At the free end of a linear axis, this block supports the screw's floating bearing, 26 mm outside and 8 wide, on an axis 37 above the machine bed. Sizes are from the block's outer face, the centreline and the bed. It stands on two seats at height 16, between walls 115 apart; ribs at y 28 to 31.5 rise to 18.5, and rails begin at x 22. From below come M6 screws at x 13, y ±37 and ±49, and 4 mm dowels at x 5, y ±43. A roof rests on it at height 66, with M4 at x 8, y ±35. Two buffers with M4 studs sit on the inner face at y ±35, height 49, and may pass on 7 kN in a crash. A straight driver must reach four screws beyond it, at 45 degrees on a 38 mm circle round the axis. Yearly need: 600.

The crash load sets the thickness. At 20 mm the block stays clear of the rails, and the M6 screws lie 13 mm from its outer edge. Tipped by 7 kN acting 33 mm above the foot, each of the four takes 7 × 33 / 13 / 4 = 4.4 kN, which a tightened M6 holds.

I mill it from 6061-T6. The bearing's bore runs straight through at 26 mm, so the outer ring can slide as the screw and the bed change length by different amounts.

The foot is cut away over the middle 64 mm, up to height 19, which clears the ribs. The upper edge steps in to a land 78 mm wide, which alone carries the roof. Four 6.6 mm holes round the bore let the driver through, with 2.7 mm of wall left between each and the bearing. The M6 threads are 12 mm deep.

CAD program (CadQuery, mm):

```python
"""Free-end block."""

import math
import cadquery as cq

TAP_DRILL = {3: 2.5, 4: 3.3, 5: 4.2, 6: 5}
DRILL_PAST = 3  # a tap drill goes so far past the thread
REAM_STOCK, REAM_PAST = 0.2, 1  # the drill before a reamer is so much smaller, and goes so far past it
LEAD_IN = 0.5  # chamfer at bores and spigots
FREE_BLOCK_T = 20
AXIS_Z = 37  # screw and motor shaft
SEAT_Z = 16  # rail seats
END_THREAD = 9
PAD_Z = 66
COVER_SCREW_Y, COVER_SCREW_END = 35, 8
SHOULDER_Y, SHOULDER_Z = 57, 51
NECK_Y = 50
OUTER_R = 2
LAND_Y, LAND_STEP = 39, 4.5  # lands under the cover
ARCH_Y, ARCH_Z = 32, 19  # clears the ribs
BLOCK_SCREW_Y, BLOCK_SCREW_IN = (37, 49), 3  # four M6 from below, so far from a block's middle toward the carriage
FOOT_THREAD = 12
BLOCK_DOWEL_Y, BLOCK_DOWEL_OUT = 43, 5  # so far from the middle the other way
BLOCK_DOWEL, BLOCK_DOWEL_DEEP = (4, 12), 7  # ISO 2338
DRIVER_HOLE = 6.6  # through the free-end block, in line with each of the nut's flange screws
DOWEL_SLIP = 0.02
BUFFER_Y, BUFFER_Z = 35, 49
BLOCK_THREAD = 10
NUT_CIRCLE = 38
FLOATING_BEARING = (10, 26, 8, 15.1)  # 6000
FOOT_SCREWS = [(FREE_BLOCK_T / 2 + BLOCK_SCREW_IN, side * y) for side in (-1, 1) for y in BLOCK_SCREW_Y]
FOOT_DOWELS = [(FREE_BLOCK_T / 2 - BLOCK_DOWEL_OUT, side * BLOCK_DOWEL_Y) for side in (-1, 1)]
COVER_SCREWS = [(COVER_SCREW_END, side * COVER_SCREW_Y) for side in (-1, 1)]
BUFFERS = [(side * BUFFER_Y, BUFFER_Z) for side in (-1, 1)]

INNER_FACE = cq.Workplane("YZ", origin=(FREE_BLOCK_T, 0, 0))
TOP = cq.Workplane("XY", origin=(0, 0, PAD_Z))
FOOT = cq.Workplane(cq.Plane(origin=(0, 0, SEAT_Z), xDir=(1, 0, 0), normal=(0, 0, -1)))


def diagonals(circle, y=0, z=0):
    """Four places at 45 degrees on a bolt circle."""
    half = circle / 2 * math.cos(math.radians(45))
    return [(y + u * half, z + v * half) for u, v in ((1, 1), (-1, 1), (-1, -1), (1, -1))]


def both_sides(half):
    """The corners of a symmetric outline, from those of its +y half, counted from the bottom up."""
    return [*half, *[(-y, z) for y, z in reversed(half)]]


def tapped_holes(body, face, places, m, deep):
    """Blind threads, and their tap drill's holes beyond them."""
    return (
        body.copyWorkplane(face)
        .pushPoints(places)
        .hole(m, deep)
        .pushPoints(places)
        .hole(TAP_DRILL[m], deep + DRILL_PAST)
    )


def reamed_holes(body, face, places, d, deep):
    """Blind dowel holes with their lead-in, and their drill's holes beyond them."""
    return (
        body.copyWorkplane(face)
        .pushPoints(places)
        .cskHole(d, d + 2 * LEAD_IN, 90, deep)
        .pushPoints(places)
        .hole(round(d) - REAM_STOCK, deep + REAM_PAST)
    )


# The block's outline and arch
steps = [(SHOULDER_Y, SHOULDER_Z), (NECK_Y, SHOULDER_Z), (NECK_Y, PAD_Z - LAND_STEP), (LAND_Y, PAD_Z - LAND_STEP), (LAND_Y, PAD_Z)]
block = (
    cq.Workplane("YZ")
    .polyline(both_sides([(ARCH_Y, ARCH_Z), (ARCH_Y, SEAT_Z), (SHOULDER_Y, SEAT_Z), *steps]))
    .close()
    .extrude(FREE_BLOCK_T)
    .edges("|X and (>Y or <Y)")
    .fillet(OUTER_R)
)

# H7: the 6000 bearing slides in it
block = (
    block.copyWorkplane(INNER_FACE)
    .pushPoints([(0, AXIS_Z)])
    .hole(FLOATING_BEARING[1])
    .edges(cq.selectors.RadiusNthSelector(-1))
    .chamfer(LEAD_IN)
)

# Holes from below and above
block = tapped_holes(block, FOOT, FOOT_SCREWS, 6, FOOT_THREAD)
block = reamed_holes(block, FOOT, FOOT_DOWELS, BLOCK_DOWEL[0] + DOWEL_SLIP, BLOCK_DOWEL_DEEP)
block = tapped_holes(block, TOP, COVER_SCREWS, 4, END_THREAD)

# Holes in the inner face
block = tapped_holes(block, INNER_FACE, BUFFERS, 4, BLOCK_THREAD)
block = block.copyWorkplane(INNER_FACE).pushPoints(diagonals(NUT_CIRCLE, z=AXIS_Z)).hole(DRIVER_HOLE)

result = block
```
